Each of a drone's six arms ends in a round metal root, 40 mm in diameter, held midway between two deck sheets 50 mm apart. Two blocks, one above the root and one below, must grip it and fill the space to the decks; we want one shape for all 1,200 a year. From the block's centre, the decks have M4 clearance holes at 11 mm either way along the arm and 24.5 mm across. The lower deck also has 3 mm holes at 24.5 mm across, and one M4 clearance hole on the arm's axis, 6 mm outward on some arms and inward on others, for a screw that sets the root's angle. At full thrust the arm brings 135 N m of bending, outdoors and in the wet.

The section never changes along the arm, so I saw it from an extruded 6061-T6 bar and drill it; 1,200 pieces use about 47 m a year. Each block is 58 mm wide, 36 mm long and 24.7 mm high. It stops 0.3 mm short of the centre line, so a pair closes on the root before the blocks touch.

The width follows from the bolts: their 4.5 mm holes leave 2.25 mm of metal to the bore and as much to the flank. Over the bore 5 mm remains. The 135 N m presses on the bore as a couple about 24 mm apart, 5.6 kN on some 720 mm², or 8 MPa. Two 3 mm holes take pins that fix the block to the deck. The angle screw has a hole at 6 mm on both sides of centre, so the same block fits left and right, above and below.

The part in build123d (millimetres):

```python
"""Arm saddle."""

import math
from build123d import *

CUT = Mode.SUBTRACT
TUBE_D = 40
SADDLE_L = 36
SADDLE_W = 58
SADDLE_GAP = 0.3
SADDLE_BOLTS, SADDLE_PIN, LOCATOR_Z = (24.5, 11), (3, 32), 6
BAY = 50  # between the decks


def outline(points, on=Plane.XY):
    """A closed sketch through (u, v) or (u, v, corner radius)."""
    with BuildSketch() as sketch:
        Polygon(*[p[:2] for p in anticlockwise(points)], align=None)
        for u, v, *r in points:
            if r and r[0]:
                fillet(sketch.vertices().sort_by_distance((u, v, 0))[0], r[0])
    return on * sketch.sketch.face()


def anticlockwise(points):
    area = sum(a[0] * b[1] - a[1] * b[0] for a, b in zip(points, [*points[1:], points[0]]))
    return list(points) if area > 0 else list(points)[::-1]


def prism(points, lo, hi, on=Plane.XY, mode=Mode.ADD, taper=0):
    extrude(outline(points, on.offset(lo)), abs(hi - lo), dir=on.z_dir * math.copysign(1, hi - lo), taper=taper, mode=mode)


def pad(u, v, w, r=0, on=Plane.XY, mode=Mode.ADD):
    """A block over three ranges, its edges along the last one rounded; a single size is centred."""
    u, v, w = [s if isinstance(s, tuple) else (-s / 2, s / 2) for s in (u, v, w)]
    prism([(u[0], v[0], r), (u[1], v[0], r), (u[1], v[1], r), (u[0], v[1], r)], *w, on, mode)


def posts(d, spots, lo, hi, on=Plane.XY, mode=Mode.ADD):
    with Locations(*[on.location * Pos(u, v, (lo + hi) / 2) for u, v in spots]):
        Cylinder(d / 2, abs(hi - lo), mode=mode)


def holes(d, spots, lo, hi, on=Plane.XY):
    posts(d, spots, lo, hi, on, CUT)


CENTRE = [(0, 0)]
SIDE = Plane.YZ  # sketches in y and z; its normal is +x


def saddle_bolts(arm=None):
    return [(s * SADDLE_BOLTS[1], t * SADDLE_BOLTS[0]) for s in (-1, 1) for t in (-1, 1)]


def saddle_pins(arm=None):
    return [(0, t * SADDLE_BOLTS[0]) for t in (-1, 1)]


with BuildPart() as saddle:
    pad(SADDLE_W, (SADDLE_GAP, BAY / 2), SADDLE_L, 1, SIDE)
    holes(TUBE_D, CENTRE, -SADDLE_L, SADDLE_L, SIDE)
    holes(4.5, saddle_bolts() + [(s * LOCATOR_Z, 0) for s in (-1, 1)], 0, BAY)
    holes(SADDLE_PIN[0], saddle_pins(), 0, BAY)

result = saddle.part
```
